Base for a cup dispenser in a vending kiosk. Origin: the axis on which cups fall; angles anticlockwise from +x, seen from above.

It holds:
- a cup guide, 81 mm outside, passing down through it, with M3 threads on a 92 mm circle at 30, 150 and 270 degrees; on it turns the ring gear, through which the motor's pinion drives the scrolls;
- three geared scrolls on pins with M6 threaded ends, at radius 60.75, at 0, 120 and 240 degrees;
- a gear motor underneath, its shaft at radius 69.75 and 300 degrees, with a 13 mm boss and M4 threads 35 mm outward and 13 inward of the shaft, 15 to either side;
- an M8 sensor at (80.75, 0).

M5 pillars meet it from below and above at (±101, 16) and (±101, -186), and bring down 5 kg. Behind it, at its height, a topping feeder stands from y 63.3, between x 29 and 73. The motor gives 3 N·m at peak. The gears' centres must keep their distance. Dry, near food. 200 a year.

All the gears' axes hang on this part, so they go into one flat plate and are cut in one set-up; the laser holds their distances without any adjustment. Aluminium of 4 mm is stiff enough and light, and anodising keeps it clean near the cups.

The pillars above stand exactly on those below, so the 5 kg passes straight through and doesn't bend the plate. Besides the weight of what it holds, it takes the motor's torque and the scrolls' side forces.

The outline is 226 x 260 mm. It runs 12 mm past the pillars at the sides and front; at the rear it goes to y 62, because the scroll at 120 degrees has its pin at y 52.6. That leaves 1.3 mm to the topping feeder. The guide is centred by an 81.4 mm hole, and the pins by 6.1 mm holes, since play there would go into the mesh. Screw holes get ordinary clearance.

CAD program (CadQuery, mm):

```python
"""Release plate."""

import math
import cadquery as cq

SIDES = (-1, 1)
CLEAR = {3: 3.4, 4: 4.5, 5: 5.5, 6: 6.6, 8: 9}
SENSOR_HOLE = 8.4
PLATE_T = 4
MODULE = 1.5
RING_TEETH = 63
SCROLL_TEETH = 18
DRIVE_TEETH = 30
SCROLL_R, DRIVE_R = MODULE * (RING_TEETH + SCROLL_TEETH) / 2, MODULE * (RING_TEETH + DRIVE_TEETH) / 2
SCROLL_ANGLES = (0, 120, 240)
DRIVE_ANGLE = 300
SCROLL_MARK = 20
THROAT_D = 81
THROAT_PCD = 92
TURRET_R = 85
PILLAR_PITCH = 202
WORM_HOLES = [(x, y) for x in (-35, 13) for y in (-15, 15)]
WORM_BOSS = 13


def polar(radius, angle):
    return radius * math.cos(math.radians(angle)), radius * math.sin(math.radians(angle))


PILLARS = [(a * PILLAR_PITCH / 2, -TURRET_R + b * PILLAR_PITCH / 2) for a in SIDES for b in SIDES]

half = PILLAR_PITCH / 2 + 12
y0, y1 = -TURRET_R - half, 62

plate = (
    cq.Workplane("XY")
    .box(2 * half, y1 - y0, PLATE_T, centered=(True, True, False))
    .edges("|Z")
    .fillet(12)
    .translate((0, (y0 + y1) / 2, 0))
)

plate = (
    plate.faces(">Z")
    .workplane(origin=(0, 0, PLATE_T))
    .pushPoints([(0, 0)])
    .hole(THROAT_D + 0.4)
    .polarArray(THROAT_PCD / 2, 30, 360, 3)
    .hole(CLEAR[3])
    .pushPoints(PILLARS)
    .hole(CLEAR[5])
    .pushPoints([polar(SCROLL_R, angle) for angle in SCROLL_ANGLES])
    .hole(6.1)
    .pushPoints([(SCROLL_R + SCROLL_MARK, 0)])
    .hole(SENSOR_HOLE)
)

drive_x, drive_y = polar(DRIVE_R, DRIVE_ANGLE)
plate = (
    plate.faces(">Z")
    .workplane(origin=(0, 0, PLATE_T))
    .transformed(offset=(drive_x, drive_y, 0), rotate=(0, 0, DRIVE_ANGLE + 180))
    .pushPoints([(0, 0)])
    .hole(WORM_BOSS + 0.4)
    .pushPoints(WORM_HOLES)
    .hole(CLEAR[4])
)

result = plate
```
